- Closes the back of a rover's electronics box and carries its controls and plugs. One a year.
- Datum: middle of the box's underside, y to the left, z up. The wall's outside is the box's rear face.
- Floor: top at z 1.5. Side panels: inner faces at y ±150.5, M3 clearance holes 10 mm ahead of the rear face at z 14 and 138; their top lips reach in to y ±134.
- Lid: underside at z 150, M3 clearance holes 10 mm ahead of the rear face at y -25 and 60.
- Controls to place: stop button M22, main switch and fuse M12, charge socket M8, reset button M7. They reach up to 30 mm inside; the boards' plugs rise to z 19.
- Fixed openings: loom plugs 24 wide x 28 high at y ±122, z 48; 16 mm grommets at (-112, 118) and (-50, 68).
- Once the box is shut, only its outside can be reached. Dry dust.

A flat panel with many holes and screwed edges suits laser-cut, folded sheet. I use 1.5 mm 5052-H32, which takes a bend with an inside radius equal to its thickness.

Three 18 mm flanges fold inward, against the two side panels and under the lid. They stiffen the wall and carry pressed-in M3 nuts in 4.2 mm holes, because nobody can hold a loose nut once the box is shut. The top flange ends at y ±133, 1 mm short of the side panels' lips. The lower edge stays plain, 0.2 mm above the floor.

The controls stand in one row at z 112, well over the boards and their plugs. The stop button is at the outer end, at y 95, with 40 mm to the main switch, so that a hurried hand meets it first. Fuse, charge socket and reset button follow at 30 mm steps. The sheet is anodised.

The model, in CadQuery:

```python
"""Rear wall."""

import cadquery as cq
import math

CLINCH_HOLE = 4.2
FUSE_HOLE = 12.2
SHEET, LID_T, BOX_X, BOX_Y, BOX_H, BOX_FLANGE = 1.5, 2, 178, 152, 152, 18
WALL_SCREWS = [(x, z) for x in (-168, 168) for z in (14, 138)]
PANEL_Z, STOP_Y, SWITCH_Y, FUSE_Y, JACK_Y, RESET_Y = 112, 95, 55, 25, -5, -35
SWITCH_HOLE = 12.2
PLUG_Y, PLUG_Z, PLUG_SIZE = 122, 48, (24, 28)
GROMMETS = [(-112, 118), (-50, 68)]
WALL_GROMMET = (16, 12)
LID_SCREWS = [(x, y) for x in (-171, 60, 171) for y in (-142, 142)] + [(x, y) for x in (-168, 168) for y in (-25, 60)]
WALL_TOP = BOX_H - LID_T

bend = 2 * SHEET
y, low, high = BOX_Y - SHEET - bend, SHEET + 0.2, WALL_TOP - bend
top = BOX_Y - BOX_FLANGE - 1


def flange(start, out, along, width):
    """A flange with its bend, folded into the box; it starts at a (y, z) point of the wall's edge and runs along that edge."""
    c = math.sqrt(0.5)
    return (
        cq.Workplane(cq.Plane(origin=(-BOX_X, *start), xDir=out, normal=along))
        .moveTo(0, 0)
        .threePointArc((bend * c, bend - bend * c), (bend, bend))
        .lineTo(bend, BOX_FLANGE)
        .lineTo(bend - SHEET, BOX_FLANGE)
        .lineTo(bend - SHEET, bend)
        .threePointArc(((bend - SHEET) * c, bend - (bend - SHEET) * c), (0, SHEET))
        .close()
        .extrude(width)
    )


# The rear wall, with the flanges that the sides and the lid are screwed to.
side = high - 1 - (low + bend)
blank = (
    cq.Workplane("XY", origin=(-BOX_X, 0, low))
    .box(SHEET, 2 * y, high - low, centered=(False, True, False))
    .union(flange((-y, low + bend), (0, -1, 0), (0, 0, 1), side))
    .union(flange((y, high - 1), (0, 1, 0), (0, 0, -1), side))
    .union(flange((-top, high), (0, 0, 1), (0, 1, 0), 2 * top))
)

side_holes = (
    cq.Workplane("XZ", origin=(0, BOX_Y, 0))
    .pushPoints([p for p in WALL_SCREWS if p[0] < 0])
    .circle(CLINCH_HOLE / 2)
    .extrude(2 * BOX_Y)
)
lid_holes = (
    cq.Workplane("XY", origin=(0, 0, WALL_TOP))
    .pushPoints([p for p in LID_SCREWS if p[0] < 0 and abs(p[1]) < BOX_Y - BOX_FLANGE])
    .circle(CLINCH_HOLE / 2)
    .extrude(-SHEET)
)
part = blank.cut(side_holes).cut(lid_holes)

panel = cq.Workplane("YZ", origin=(-BOX_X, 0, 0))
for hole_y, d in ((STOP_Y, 22.3), (SWITCH_Y, SWITCH_HOLE), (FUSE_Y, FUSE_HOLE), (JACK_Y, 8.2), (RESET_Y, 7.2)):
    part = part.cut(panel.center(hole_y, PANEL_Z).circle(d / 2).extrude(SHEET))
part = part.cut(panel.pushPoints(GROMMETS).circle(WALL_GROMMET[0] / 2).extrude(SHEET))
plugs = (
    panel.pushPoints([(PLUG_Y, PLUG_Z), (-PLUG_Y, PLUG_Z)])
    .rect(*PLUG_SIZE)
    .extrude(SHEET)
    .edges("|X")
    .fillet(1)
)

result = part.cut(plugs)
```
